- Base of the bracket that holds a cart's suspension arm on a pin 36 mm above the floor plate.
- Datum: the floor plate's top, under the middle of the pin.
- Two cheeks stand on it, each 4 mm thick and 70 mm long, 30.6 mm apart.
- The floor has 6.6 mm holes 8 mm either side and 14 mm ahead and behind.
- Polyurethane stops with 6 mm long M6 studs sit 28 mm ahead and behind.
- A 26 mm coil spring stands 64 mm behind, pressing with up to 100 N. Its 8 mm guide rod slides down through the base.
- The floor ends 52 mm behind. From about 68 mm behind, a wheel motor stands 17 mm outboard.
- Pin load: 700 N up, since the arm carries the cart by this pin.
- Damp floors; 600 a year.

One plate has to take threads, welds and a sliding rod. I use 8 mm S235, thick enough for the studs' full 6 mm and for screws coming up through the floor.

The main part is 50 x 80 mm. That leaves 5.7 mm outside each cheek for the weld, and keeps screws and stops between the cheeks.

Behind it a tail reaches out over the floor's opening to seat the spring. It is 28 mm wide: enough for the 26 mm coil, and 3 mm clear of the motor. The spring's middle lies only 12 mm beyond the floor's edge, so 100 N bends the tail there with 1.2 N m, about 4 MPa.

The outline is laser cut. The rod's 8.2 mm hole is drilled in a jig, and the M6 holes are tapped there. After the cheeks are welded on, the bracket is zinc plated; powder would fill most of the rod's 0.2 mm of play.

The model, in FreeCAD:

```python
"""Pivot foot. Its tail seats the spring and guides the plunger."""

import math

import FreeCAD as App
import Part
from FreeCAD import Vector

SIDES = (1, -1)  # left, right


def both(*spots):
    """Each (x, y) on the left side and on the right."""
    return [(side * x, y) for side in SIDES for x, y in spots]


PLATE = 8
FOOT, FOOT_TAIL_W, FOOT_SCREWS = (50, 80), 28, both((8, -14), (8, 14))
BUFFER_Y = 28
SPRING_Y = 64
PLUNGER_HOLE = 8.2


def rounded(*corners):
    """A polygon of (u, v, radius) corners."""
    points = [Vector(u, v, 0) for u, v, radius in corners]
    arcs = []
    for i, corner in enumerate(points):
        radius = corners[i][2]
        before = (corner - points[i - 1]).normalize()
        after = (points[(i + 1) % len(points)] - corner).normalize()
        half_turn = before.getAngle(after) / 2
        setback = radius * math.tan(half_turn)
        inward = (after - before).normalize()
        middle = corner + inward * (radius / math.cos(half_turn) - radius)
        arcs.append((corner - before * setback, middle, corner + after * setback))
    edges = []
    for i, (start, middle, end) in enumerate(arcs):
        edges.append(Part.LineSegment(arcs[i - 1][2], start).toShape())
        edges.append(Part.Arc(start, middle, end).toShape())
    return Part.Face(Part.Wire(edges))


def hole(x, y, radius):
    return Part.makeCylinder(radius, PLATE + 2, Vector(x, y, -1))


x, y, tail = FOOT[0] / 2, FOOT[1] / 2, FOOT_TAIL_W / 2
half = [(x, -y, 4), (x, y, 4), (tail, y + x - tail, 8), (tail, SPRING_Y + tail, tail - 2)]
outline = rounded(*half, *((-u, v, radius) for u, v, radius in half[::-1]))
foot = outline.extrude(Vector(0, 0, PLATE))

holes = [hole(0, SPRING_Y, PLUNGER_HOLE / 2)]
for spot in (*FOOT_SCREWS, (0, -BUFFER_Y), (0, BUFFER_Y)):
    holes.append(hole(*spot, 6 / 2))

result = foot.cut(holes)
Part.show(result)
```
